Heat from a workshop must not run through the aluminium posts between a measuring machine's stone table and its steel beams. Put something between post and neighbour, at both ends of each post. One design should serve both ends.

From the post's middle:
- Post: 355 long, end face 100 × 80 with 6 mm corners, hollow. The beam covers only part of it, with about 2,000 mm² of metal in contact.
- Two M10 bolts at (8, ±27), each clamping with 12.5 kN.
- An 8 mm locating pin at (39, 0).
- Cables pass a 26 mm hole at (−29, 0) in the stone and a 24 mm hole at (−14, 0) in the beam. A nylon bush lines the beam's hole, and its flange, 25.6 mm across and 1.5 mm thick, lies under the beam.

The joint must stay stiff and not creep, since it sets the beams' height. There are four posts in a machine: 1,600 a year.

Rubber or soft plastic would insulate but creep under the bolts. Phenolic laminate is stiff and insulates well. The pressure under the beam is 25,000 N / 2,000 mm² = 12.5 MPa, low for this material.

Three millimetres is enough for the pad itself. At about 0.25 W/m K it resists heat like 2.4 m of solid aluminium at 200 W/m K, nearly seven times the post's own length. The steel bolts remain a metal path that the pad can't close, and at the beam they carry more heat than the pad. Two M10 screws have a section of 116 mm² and run 7.5 mm through the beam's wall and the pad: at 50 W/m K they pass about 0.77 W/K, and the pad 0.17 W/K. Together they resist like only 0.4 m of aluminium, so heat is slowed there and not stopped. The screws at the beam must be changed to stainless steel, at about 15 W/m K, before the machine is built; that brings a joint without a pin to about 1 m. At the two front posts a steel locating pin enters the beam as well. Its 50 mm² have only the pad's 3 mm to cross and pass up to 0.84 W/K, more than both steel screws, and would hold the joint there to about 0.3 m. These two pins must therefore be stainless too: they then pass 0.25 W/K, and the joint resists like about 0.6 m.

A router cuts it from sheet, which keeps the sheet's even thickness and needs no tool of its own. A laser would char the edges and drive poisonous fumes out of the resin. The outline follows the post's end, so nothing shows. Bolt holes are 11 mm and the pin's hole is 8.5 mm, so the pin locates post and neighbour and never the pad. One slot, 42 × 26 mm, spans both cable holes to within 1 mm, so the same pad fits top and bottom. The bush's flange has 0.2 mm to spare on each side of the slot, so the pad is centred on it before the beam comes to rest.

The model, in CadQuery:

```python
"""Isolator pad."""

import cadquery as cq

POST_W = 100
POST_D = 80
POST_R = 6
PAD_T = 3
POST_SCREWS, POST_PIN, POST_WAY = [(8, -27), (8, 27)], (39, 0), (-14, 0)
WAY_D = 26
CLEAR = {3: 3.4, 4: 4.5, 5: 5.5, 6: 6.6, 10: 11}


def make_isolator_pad():  # breaks the heat path at each end of a post
    pad = (
        cq.Workplane("XY")
        .box(POST_W, POST_D, PAD_T, centered=(True, True, False))
        .edges("|Z")
        .fillet(POST_R)
        .faces(">Z")
        .workplane(origin=(0, 0, 0))
        .pushPoints(POST_SCREWS)
        .hole(CLEAR[10])
        .pushPoints([POST_PIN])
        .hole(2 * 4.25)
        .pushPoints([(POST_WAY[0] - 6, 0)])
        .slot2D(WAY_D + 16, WAY_D)
        .cutThruAll()
    )
    return pad


result = make_isolator_pad()
```
